- Purpose: holds the limit switch that stops a printer's rising bed. The trip height is set once, after the bed has been levelled.
- Fixed side: the flat outer face of a beam 64 mm high. Two slots for M6 nuts run along it, 16 and 48 mm above its lower edge, which is the datum.
- Switch: a body 12 × 12 × 40 mm, held flat by one M3 screw through its 12 mm thickness. The screw's axis belongs 19 mm below the datum, with at least 3 mm of adjustment up and down.
- Target: a bar rises past the switch's sensing end with a 2 mm gap. The gap must be adjustable too.
- Room: nothing lower than 45 mm below the datum, where the bed's frame arrives.
- Load: the 15 g switch, its cable, and an occasional knock.
- 200 a year.

Two directions need setting. The beam's own slots give the one along the beam, which sets the 2 mm gap. The plate has to supply the height, so its two screw holes are upright slots, 6.6 mm wide with 8 mm between end centres: 4 mm each way from the middle. Two screws, one above the other, keep it from turning.

Nothing calls for a bend. It is a flat piece of 3 mm S235, 24 × 89 mm, cut by laser. It reaches 27 mm below the beam's edge, or 31 mm at the lowest setting, so the bed's frame stays clear.

The switch's hole is tapped M3 in the plate itself. Three millimetres of steel give six turns of thread, enough for 15 g, and no loose nut has to be held behind. The corners are rounded by 3 mm, and the plate is tumbled and zinc plated.

The model, in CadQuery:

```python
"""Switch plate. Built in the printer's coordinates, z up: the beam's lower edge, the datum, is at z = 1097, and its outer face at x = 720.
Its slots set the height at which the Z switch trips."""

import cadquery as cq

CELL = 32
BASE_Z = 65
LOWER_POST = 1000
MID_Z = BASE_Z + LOWER_POST
CLEAR = {3: 3.4, 4: 4.5, 5: 5.5, 6: 6.6, 8: 9}
SENSOR_HOLE = 32
SENSOR_GAP = 2
SILL_SLOT_Z = MID_Z + 1.5 * CELL
BRACKET_T = 3
Z_UP = 600
Z_TRIP = 1
BED_T = 6
BED_Z = 490
SHEET_T, FOIL_T = 0.4, 0.6  # the bed's build sheet, and the magnetic foil under it
SPACER_H = 6
BAR_TOP = BED_Z - SHEET_T - FOIL_T - BED_T - SPACER_H
BAR_PITCH = 305
BAR_YS = [BAR_PITCH * k for k in range(-2, 3)]
Y_BEAM_X, Y_BEAM_Z = 704, SILL_SLOT_Z - CELL / 2
Y_BEAM_TOP = Y_BEAM_Z + 2 * CELL
SWITCH_PLATE_Y, SWITCH_PLATE_W, SWITCH_SLIDE = BAR_YS[-1] + CELL / 2 + SENSOR_GAP + SENSOR_HOLE, 24, 8  # the Z switch looks at the rear bar's side
Z_SWITCH_Z = BAR_TOP + Z_UP + Z_TRIP


def across(x):
    """The plane at that x, seen from the right: y to the right, z up."""
    return cq.Workplane("YZ", origin=(x, 0, 0))


def switch_plate_screws():
    return [(SWITCH_PLATE_Y, SILL_SLOT_Z + CELL * k) for k in range(2)]


low, high = Z_SWITCH_Z - 8, Y_BEAM_TOP - 2
result = (
    across(Y_BEAM_X + CELL / 2)
    .pushPoints([(SWITCH_PLATE_Y, (low + high) / 2)])
    .rect(SWITCH_PLATE_W, high - low)
    .extrude(BRACKET_T)
    .edges("|X")
    .fillet(3)
    .pushPoints(switch_plate_screws())
    .slot2D(SWITCH_SLIDE + CLEAR[6], CLEAR[6], 90)
    .cutBlind(BRACKET_T)
    .pushPoints([(SWITCH_PLATE_Y, Z_SWITCH_Z)])
    .circle(1.5)
    .cutBlind(BRACKET_T)
)
```
